The larger gear of a sliding pair in a drilling machine's gearbox always takes the motor's 20 N m from a 30-tooth pinion of module 2.5, and in the high range passes it on to a second pinion of the same size. Both pinions stand 110 mm from the gear's axis, on opposite sides; counted from the hub's shoulder in the low range, the first spans -1 to 69 mm and the second begins at 48 mm, the distance by which the pair is pushed up to change range, with the spindle at rest. The hub offers a seat of 40.05 mm with a 12 x 8 mm key, 18 mm long, and a circlip 20 mm above the shoulder; the motor runs to 4,290 rpm, oil is sprayed on the teeth, and 40 gears a year are wanted.

With 110 mm between centres, module 2.5 and 30 teeth on each pinion, the gear gets 2 x 110 / 2.5 - 30 = 58 teeth. It fills the 20 mm between shoulder and circlip.

The tooth force is only 20 N m / 0.0375 m = 533 N. What counts is the sliding into mesh, where tooth ends knock together, and a speed of π x 0.075 m x 71.5 /s = 17 m/s. So the gear is hobbed from 16MnCr5, case-hardened against chipped and worn ends, and ground to run quietly.

The tips are chamfered by 1.5 mm on the upper face only, because that face enters the second pinion. The first pinion never leaves mesh.

The 40 mm bore is shrunk on with 0.05 mm of interference, so the gear cannot rock on its narrow seat. The key could carry the torque alone: 38.7 N m / 20 mm = 1.9 kN on 6 x 3 mm of straight flank is 107 MPa. A plain disc is enough and simple to turn.

CAD program (build123d, mm):

```python
"""Cluster wheel."""

import math
from build123d import *

CUT = Mode.SUBTRACT
UP = (0, 0, 1)
SIDES = (-1, 1)
KEY = {12: (4, 4, 2.5, 1.8), 19: (6, 6, 3.5, 2.8), 20: (6, 6, 3.5, 2.8), 24: (8, 7, 4, 3.3), 25: (8, 7, 4, 3.3), 28: (8, 7, 4, 3.3), 30: (8, 7, 4, 3.3),
       40: (12, 8, 5, 3.3), 50: (14, 9, 5.5, 3.8)}  # DIN 6885 by shaft: width, height, depth in shaft, in hub
MODULE = 2.5
CLUSTER_BIG = 58
CLUSTER_WHEEL_Z = (1922, 1942)
TOOTH_LEAD = 1.5


def about(width, middle=0):
    return middle - width / 2, middle + width / 2


def extent(span):
    return span[1] - span[0]


def mid(span):
    return sum(span) / 2


CLUSTER_KEY = (40, mid(CLUSTER_WHEEL_Z), 18)


def block(xs, ys, zs, mode=Mode.ADD, r=0, along=Axis.Z):
    """A box between the given sizes, its edges along one axis rounded."""
    (x0, x1), (y0, y1), (z0, z1) = sorted(xs), sorted(ys), sorted(zs)
    box = Solid.make_box(x1 - x0, y1 - y0, z1 - z0, Plane((x0, y0, z0)))
    add(box.fillet(r, box.edges().filter_by(along)) if r else box, mode=mode)


def turned(*profile, mode=Mode.ADD):
    """A closed profile of (diameter, z), revolved about z."""
    with BuildSketch(Plane.XZ) as section:
        Polygon(*[(d / 2, z) for d, z in profile], align=None)
    revolve(section.sketch, Axis.Z, mode=mode)


def gear_face(module, teeth, turn=0.0, backlash=0.06):
    """Involute teeth of 20 degrees; one tooth stands at the angle turn. backlash: in modules, off each tooth."""
    pitch = module * teeth / 2
    base, tip, root = pitch * math.cos(math.radians(20)), pitch + module, pitch - 1.25 * module

    def involute(r):
        angle = math.acos(min(base / r, 1))
        return math.tan(angle) - angle

    def flank(r, tooth, side):
        half = (math.pi / 2 - backlash) / teeth + involute(pitch) - involute(r)
        angle = math.radians(turn) + 2 * math.pi * tooth / teeth + side * half
        return r * math.cos(angle), r * math.sin(angle)

    low, edges = max(base, root), []
    radii = [low + (tip - low) * share for share in (0, 0.15, 0.4, 0.7, 1)]
    for k in range(teeth):
        for side in SIDES:
            edges.append(Edge.make_spline([Vector(flank(r, k, side)) for r in radii]))
            if low > root:
                edges.append(Edge.make_line(flank(root, k, side), flank(low, k, side)))
        edges.append(Edge.make_three_point_arc(flank(tip, k, -1), flank(tip, k, 0), flank(tip, k, 1)))
        edges.append(Edge.make_three_point_arc(flank(root, k, 1), flank(root, k + 0.5, 0), flank(root, k + 1, -1)))
    return Face(Wire(edges))


def gear(module, teeth, zs, gap_first=False, lead=0):
    """A spur gear with a tooth, or a gap, on +x. lead: the chamfer on teeth that slide into mesh, at their upper end or, if negative, their lower."""
    with BuildPart(mode=Mode.PRIVATE) as wheel:
        extrude(Pos(Z=zs[0]) * gear_face(module, teeth, 180 / teeth * gap_first), extent(zs), dir=UP)
        if lead:
            tip, end = module * (teeth + 2), zs[lead > 0]
            turned((tip - 4 * abs(lead), end + lead), (tip + 2 * abs(lead), end + lead), (tip + 2 * abs(lead), end - 2 * lead), mode=CUT)
    add(wheel.part)


teeth = CLUSTER_BIG
zs = CLUSTER_WHEEL_Z
hole = CLUSTER_KEY[0]
gap_first = True
lead = TOOTH_LEAD

with BuildPart() as wheel:
    gear(MODULE, teeth, (0, extent(zs)), gap_first, lead)
    turned((0, 0), (hole + 2, 0), (hole, 1), (hole, extent(zs) - 1), (hole + 2, extent(zs)), (0, extent(zs)), mode=CUT)
    block((0, hole / 2 + KEY[hole][3]), about(KEY[hole][0]), (0, extent(zs)), CUT)

result = wheel.part
```
